A service socket sits on top of an underwater platform's neck, and this cap closes the neck and holds the socket on its axis. The neck ends in a flange 12 mm thick with a mouth of 160 mm and twelve M10 threads on a 200 mm circle; the socket has a body 104 mm across and 26 mm high on an M20 stud 24 mm long, with its cable below, and its top may stand no more than 20 mm above the flange's upper face. It sees fresh water and a plug's pull of a few hundred newtons, and one is made each year.

If the socket stood on a flat plate, its top would be more than 26 mm above the flange. It therefore sits in a well, whose floor lies 10 mm below the flange's face and brings the top down to 16 mm.

The well is 140 mm wide, so there are 18 mm around the socket's body for fingers. Its floor is 10 mm thick, with an M20x1.5 thread for the stud. The outside of the well is a plug of 159 mm that centres the cap in the 160 mm mouth, and it is chamfered at the bottom to find its way in.

Around it lies a disc of 256 mm, only 6 mm thick, because the flange backs it. Twelve 11 mm holes match the threads.

All these steps are round and share one axis, so the cap is turned from a sawn disc of stainless 304 and then drilled. For a single piece this is quicker than welding a cup into a plate.

The part in build123d (millimetres):

```python
"""Neck cap. Carries the service socket in a well."""

from math import cos, radians, sin
from build123d import *

NECK_CAP_D, NECK_CAP_PCD, NECK_CAP_T, NECK_MOUTH = 256, 200, 6, 160
CLEAR = {3: 3.2, 4: 4.5, 5: 5.5, 6: 6.6, 8: 9, 10: 11, 12: 13.5, 16: 17.5, 20: 21}
CUT = Mode.SUBTRACT


def polar(r, bearing):
    return r * cos(radians(bearing)), r * sin(radians(bearing))


def ring(pcd, count, start=0):
    return [polar(pcd / 2, start + 360 * k / count) for k in range(count)]


def level(z):
    return Plane.XY.offset(z)


def outline(corners, plane=Plane.XY):
    """A face through corners (x, y) or (x, y, radius)."""
    with BuildSketch(plane) as sketch:
        with BuildLine():
            Polyline(*[c[:2] for c in corners], close=True)
        make_face()
        for x, y, radius in (c for c in corners if len(c) == 3):
            fillet(sketch.vertices().sort_by_distance((x, y, 0))[0], radius)
    return sketch.sketch


def lathe(*profile):
    """Revolves corners (diameter, z) about z."""
    revolve(outline([(c[0] / 2, *c[1:]) for c in profile], Plane.XZ), Axis.Z)


def discs(plane, points, d, bore=0):
    with BuildSketch(plane) as sketch:
        with Locations(*points):
            Circle(d / 2)
            if bore:
                Circle(bore / 2, mode=CUT)
    return sketch.sketch


def holes(plane, points, d, depth):
    """Holes into the face on that plane; a negative depth goes along its normal."""
    extrude(discs(plane, points, d), -depth, mode=CUT)


with BuildPart() as p:
    lathe((0, -20), (NECK_MOUTH - 3, -20), (NECK_MOUTH - 1, -19), (NECK_MOUTH - 1, 0), (NECK_CAP_D, 0), (NECK_CAP_D, NECK_CAP_T - 1),
          (NECK_CAP_D - 2, NECK_CAP_T), (142, NECK_CAP_T), (140, NECK_CAP_T - 1), (140, -10), (0, -10))
    holes(level(-10), [(0, 0)], 20, 10)
    holes(Plane.XY, ring(NECK_CAP_PCD, 12), CLEAR[10], -NECK_CAP_T)

result = p.part
```
